- Turns a servo's rotation into carriage travel: 0.32 Nm, 3,000 rpm, 360 N of thrust.
- Datum: x = 0 at mid-rail, motor towards -x.
- Nut: left-hand, 5 mm lead, 2.5 mm balls with centres on a 6.15 mm radius. Deflectors lift the balls to a 7.3 mm radius to cross the crest.
- Rubber wipers slide between x -88 and 91 in normal work. Nut and wipers are wound on from the tail end.
- Motor end: a 2.5 mm spacer ends at x -99.5, then two bearings of 8 mm bore from x -102 to -116, an M8 x 1 lock nut to x -125 (5 Nm), and a coupling of 6 mm bore, whose 9 mm hub starts at x -125.5.
- Tail: bearing of 6 mm bore from x 101.5 to 106.5, with a clip for a 4 mm groove behind it.
- The shaft must be held by a spanner while the lock nut is tightened.
- Lead error up to 0.05 mm over 300 mm is allowed (ISO 3408 class 7).

The allowed lead error does not call for thread grinding. The screw is turned from C45, its groove cut on the lathe and polished. The lead is cut to allow for the screw's change of length in hardening. The threaded length is hardened to 58 HRC, 1.6 mm deep, and the journals are ground between centres. The lock nut's thread stays soft.

The crest is 12 mm across. A lifted ball's underside is at 7.3 - 1.25 = 6.05 mm, so it clears by 0.05 mm. The groove's edges have 45 degree lips, up which the balls leave.

A shoulder at x -99.5 takes the spacer. Tightening the lock nut pulls about 3.1 kN, which is 91 MPa in the 6.6 mm neck beside its thread. The motor's torque gives only 16 x 320 / (π x 6³) = 7.5 MPa in the drive end.

At the tail the thread drops to 9.5 mm over its last 2 mm, below the groove's root, so balls and wipers start without a step. Two flats, 10 mm apart, take the spanner next to the shoulder.

The part in FreeCAD (millimetres):

```python
"""Ball screw."""

import FreeCAD as App
import Part
from FreeCAD import Vector
from math import atan, degrees, pi, sqrt

EDGE = 0.5
RAIL_L = 200
NUT_BALL = 2.5
CONFORMITY = 0.52  # no play: balls are picked by size to suit the grooves
SCREW_D, LEAD = 12, 5
BALL_R, MOUTH_W, MOUTH_H = 6.15, 3, 0.4  # ball path, and the 45 degree lips up which the balls leave it
SHOULDER_X, THREAD_END = -99.5, 100
START_D, START_L = 9.5, 2  # lead-in for wipers and balls
JOURNAL_D = 8
NECK_D = 6.6
NECK_W = 1.5
DRIVE_D, DRIVE_L = 6, 9  # h7
CENTRE_H = 1.8  # 60 degree centre holes
FLATS_X, FLATS_L, FLATS_AF, FLATS_TURN = -93.5, 7, 10, -45
TAIL_D = 6
TAIL_SEAT = 101.5
TAIL_END = 109
CLIP_D = 4
CLIP_W = 0.8
BLOCK_X = 4.5
CIRCUITS = [(3.5 * LEAD, 0), (LEAD, 180)]  # place along the block and side
BRACKET_WALL = 18.5
SEAT_DEPTH = 16
FLOAT_W = 5
LOCK_HEAD = 6.5
LOCK_L = LOCK_HEAD + BRACKET_WALL - SEAT_DEPTH
LOCK_X = -RAIL_L / 2 - SEAT_DEPTH
DRIVE_X = LOCK_X - LOCK_L
CLIP_X = TAIL_SEAT + FLOAT_W


def turned(profile):
    """Solid of revolution about x from (x, diameter) corners."""
    points = [Vector(x, d / 2, 0) for x, d in profile]
    face = Part.Face(Part.makePolygon(points + points[:1]))
    return face.revolve(Vector(0, 0, 0), Vector(1, 0, 0), 360)


def arch(ball):
    """Radius and centre offset of the gothic arch flanks, which a ball touches at 45 degrees."""
    radius = CONFORMITY * ball
    return radius, (radius - ball / 2) / sqrt(2)


def gothic(ball):
    """Groove outline in XY, with x pointing out of the screw: two arch flanks and the lips."""
    radius, offset = arch(ball)
    surface = SCREW_D / 2 - BALL_R
    tip = Vector(offset - sqrt(radius**2 - offset**2), 0, 0)
    touch = ball / 2 / sqrt(2)

    # the 45 degree lip meets the flank
    distance = (2 * offset + MOUTH_W / 2 - surface) / sqrt(2)
    chord = sqrt(radius**2 - distance**2)
    x = offset + (chord - distance) / sqrt(2)
    y = -offset + (chord + distance) / sqrt(2)

    lip_x, lip_y = surface + MOUTH_H, MOUTH_W / 2 + MOUTH_H
    return Part.Wire([
        Part.LineSegment(Vector(lip_x, lip_y, 0), Vector(x, y, 0)).toShape(),
        Part.Arc(Vector(x, y, 0), Vector(-touch, touch, 0), tip).toShape(),
        Part.Arc(tip, Vector(-touch, -touch, 0), Vector(x, -y, 0)).toShape(),
        Part.LineSegment(Vector(x, -y, 0), Vector(lip_x, -lip_y, 0)).toShape(),
        Part.LineSegment(Vector(lip_x, -lip_y, 0), Vector(lip_x, lip_y, 0)).toShape(),
    ])


def ball_groove(start, end, through):
    """Turns of the helical groove from start to end; it passes under the axis at x = through."""
    path = Part.makeHelix(LEAD, LEAD, BALL_R, 0, True)
    section = gothic(NUT_BALL)
    lead_angle = degrees(atan(LEAD / (2 * pi * BALL_R)))
    section.Placement = App.Placement(Vector(BALL_R, 0, 0), App.Rotation(Vector(1, 0, 0), 90 - lead_angle))
    turn = path.makePipeShell([section], True, True)
    turn = turn.rotated(Vector(0, 0, 0), Vector(0, 1, 0), 90)
    first, last = int((start - through) // LEAD) - 1, int((end - through) // LEAD) + 1
    return [turn.translated(Vector(through + k * LEAD, 0, 0)) for k in range(first, last + 1)]


def screw_profile():
    end, c, centre_d = DRIVE_X - DRIVE_L, EDGE, 2 * CENTRE_H / sqrt(3)
    return [(end + CENTRE_H, 0), (end, centre_d), (end, DRIVE_D - 2 * c), (end + c, DRIVE_D),
            (DRIVE_X, DRIVE_D), (DRIVE_X, NECK_D), (DRIVE_X + 0.7, JOURNAL_D),
            (LOCK_X, JOURNAL_D), (LOCK_X, NECK_D), (LOCK_X + NECK_W, NECK_D), (LOCK_X + NECK_W, JOURNAL_D),
            (SHOULDER_X, JOURNAL_D), (SHOULDER_X, SCREW_D), (THREAD_END - START_L, SCREW_D), (THREAD_END, START_D), (THREAD_END, JOURNAL_D),
            (TAIL_SEAT, JOURNAL_D), (TAIL_SEAT, TAIL_D), (CLIP_X, TAIL_D), (CLIP_X, CLIP_D), (CLIP_X + CLIP_W, CLIP_D),
            (CLIP_X + CLIP_W, TAIL_D), (TAIL_END - c, TAIL_D), (TAIL_END, TAIL_D - 2 * c), (TAIL_END, centre_d), (TAIL_END - CENTRE_H, 0)]


screw = turned(screw_profile())
screw = screw.cut(ball_groove(SHOULDER_X, THREAD_END, BLOCK_X + CIRCUITS[0][0]))
for turn in (FLATS_TURN, FLATS_TURN + 180):
    flat = Part.makeBox(FLATS_L, SCREW_D, SCREW_D, Vector(FLATS_X - FLATS_L / 2, -SCREW_D / 2, FLATS_AF / 2))
    screw = screw.cut(flat.rotated(Vector(0, 0, 0), Vector(1, 0, 0), turn))

result = screw
Part.show(result)
```
